A plug-in power supply's steel cover must touch the metal roof of its bay at four places, to bond the case and close the gap against radio noise. The part sits under the 0.8 mm cover, held at two 3 mm rivets 8.8 mm either side of its centre line. Four windows, each 5.6 mm wide, run from 6.2 to 18.5 mm in front of the rivet line, centred 4.5 and 12.7 mm either side of the centre line. The roof passes 1.5 to 2.5 mm above the cover's top, sliding from the rivet side to the window side as the unit goes in and back as it comes out. An insulating film lies 0.3 mm below the cover. The air is dry, up to 65 °C, and 60,000 are needed a year.

The contact must follow a 1 mm spread in roof height and survive sliding both ways. Stainless 301 spring strip, 0.15 mm thick, does this without plating, and a progressive die makes all four fingers and their common root in one piece.

Each finger is 4.8 mm wide, which leaves 0.4 mm to each side of its window. It arches to 3.5 mm above the cover, so the roof presses it down by 1.0 to 2.0 mm. The roof meets the slope on the root side first and pushes the finger down. The free tip ends 0.3 mm below the cover's top face, where the roof's edge cannot catch it on the way out.

Bends have an inside radius of 1.2 mm, eight thicknesses, which hard strip takes without cracking. The tip reaches the film after about 0.6 mm of travel and then bears on it, so contact force and set must be tested.

The model, in CadQuery:

```python
"""Grounding spring. The rivet line is at x = 62, the centre line at y = 35.6 and the cover's top face at z = 39; the fingers point to -x."""

import cadquery as cq

HEIGHT = 39
SHEET = 0.8
CEILING = HEIGHT - SHEET
RIVET_HOLE = 3.1
SPRING, SPRING_R, SPRING_Y, SPRING_X = 0.15, 1.2, 35.6, (59, 66.5)
FINGERS_Y, FINGER_W = [SPRING_Y + dy for dy in (-12.7, -4.5, 4.5, 12.7)], 4.8
FINGER_TIP, FINGER_CREST, FINGER_FOOT = (44.1, 38.6), (49.6, 42.8), 55.1
SPRING_RIVETS = [(62, SPRING_Y + dy) for dy in (-8.8, 8.8)]


def bent(y, width, points, t, r):
    """Bent sheet of a width centred on y; points is the middle line of its section in x and z."""
    middle = [cq.Vector(*p) for p in points]
    ways = [(b - a).normalized() for a, b in zip(middle, middle[1:])]
    turns = list(zip(ways[:1] + ways, ways + ways[-1:]))
    mitres = [cq.Vector(0, 0, t / 2).cross(a + b) * (1 / (1 + a.dot(b))) for a, b in turns]
    outline = [p - m for p, m in zip(middle, mitres)] + [p + m for p, m in zip(middle, mitres)][::-1]
    sheet = (
        cq.Workplane("XZ", origin=(0, y + width / 2, 0))
        .polyline([(p.x, p.y) for p in outline])
        .close()
        .extrude(width)
    )
    for p, m, (a, b) in list(zip(middle, mitres, turns))[1:-1]:
        inward = m if a.cross(b).z > 0 else m * -1
        for corner, radius in ((p + inward, r), (p - inward, r + t)):
            nearest = cq.selectors.NearestToPointSelector((corner.x, y, corner.y))
            sheet = sheet.edges("|Y").edges(nearest).fillet(radius)
    return sheet


z = CEILING - SPRING / 2
spring = (
    cq.Workplane("XY", origin=(0, 0, CEILING - SPRING))
    .moveTo(sum(SPRING_X) / 2, SPRING_Y)
    .rect(SPRING_X[1] - SPRING_X[0], FINGERS_Y[-1] - FINGERS_Y[0] + FINGER_W)
    .pushPoints(SPRING_RIVETS)
    .circle(RIVET_HOLE / 2)
    .extrude(SPRING)
)
for y in FINGERS_Y:
    spring = spring.union(
        bent(y, FINGER_W, [(SPRING_X[0], z), (FINGER_FOOT, z), FINGER_CREST, FINGER_TIP], SPRING, SPRING_R)
    )

result = spring
```
